- Couples the rod of a small gas cylinder to a swinging lever.
- Datum: the cross pin's axis, where it meets the rod's axis.
- Rod: 10 mm across, its end face 17 mm from the pin. It has an M6 thread 12 mm deep and flats by which it can be turned.
- Lever: 6 mm thick and 14 mm deep, centred on the rod's axis. It tilts 9.85° each way and has a slot for a 4 mm pin, 12 mm long. The pin must stay put in the clevis.
- Room: a bracket plate lies 7.46 mm from the rod's axis, parallel to the lever.
- Load: 83 N of push along the rod; a light spring pulls it back. One stroke of 23.4 mm per wash cycle.
- Dry room air inside a cabinet.
- 150 pieces a year.

This is a fork cut in a length of 12.7 mm square bar. Half its width is 6.35 mm, which leaves 1.1 mm to the bracket plate. Its corners reach 9 mm from the axis, so it can't be spun in place. The cylinder's rod is turned by its flats instead and draws the clevis up on an M6 stud.

The slot is 6.4 mm wide and gives the lever 0.2 mm on each side. Its throat lies 9 mm from the pin: at full tilt the lever's edge rises to 7 / cos 9.85° + 6.35 × tan 9.85° = 8.2 mm. That leaves 8 mm of thread for the stud.

Both cheeks are 3.15 mm thick and reamed to 3.98 mm, so the 4 mm pin is a press fit and needs no clips. The 12 mm pin bears on 2.8 mm of each, with only 83 / (2 × 2.8 × 4) = 3.7 MPa.

303 stainless cuts and taps easily, and dry air asks for nothing more resistant.

CAD program (build123d, mm):

```python
"""Clevis."""

from functools import cache
from build123d import *

DRIVE_FIT = 0.02
DOWEL_D = 4
LEVER_T = 6
Y = Vector(0, 1, 0)
Z = Vector(0, 0, 1)
ON_FLOOR = (Align.CENTER, Align.CENTER, Align.MIN)


def block(xs, ys, zs, mode=Mode.ADD):
    with Locations((sum(xs) / 2, sum(ys) / 2, sum(zs) / 2)):
        Box(*(abs(b - a) for a, b in (xs, ys, zs)), mode=mode)


def facing(at, way, across=None):
    return Plane(Vector(at), x_dir=across, z_dir=way).location


def boss(places, way, d, length, mode=Mode.ADD):
    with Locations(*[facing(p, way) for p in places]):
        Cylinder(d / 2, length, align=ON_FLOOR, mode=mode)


def drill(places, way, d, depth):
    boss(places, way, d, depth, Mode.SUBTRACT)


CLEVIS_W, CLEVIS_L, CLEVIS_TIP, CLEVIS_FORK = 12.7, 17, 5, (LEVER_T + 0.4, 9)  # lengths are from the pin


@cache
def make_clevis():
    """The pin lies along y through the origin; the rod comes down z."""
    half, (gap, throat) = CLEVIS_W / 2, CLEVIS_FORK
    with BuildPart() as part:
        block((-half, half), (-half, half), (-CLEVIS_TIP, CLEVIS_L))
        block((-half, half), (-gap / 2, gap / 2), (-CLEVIS_TIP, throat), Mode.SUBTRACT)
        drill([(0, -half, 0)], Y, DOWEL_D - DRIVE_FIT, CLEVIS_W)
        drill([(0, 0, CLEVIS_L)], -Z, 6, CLEVIS_L - throat)
    return part.part


result = make_clevis()
```
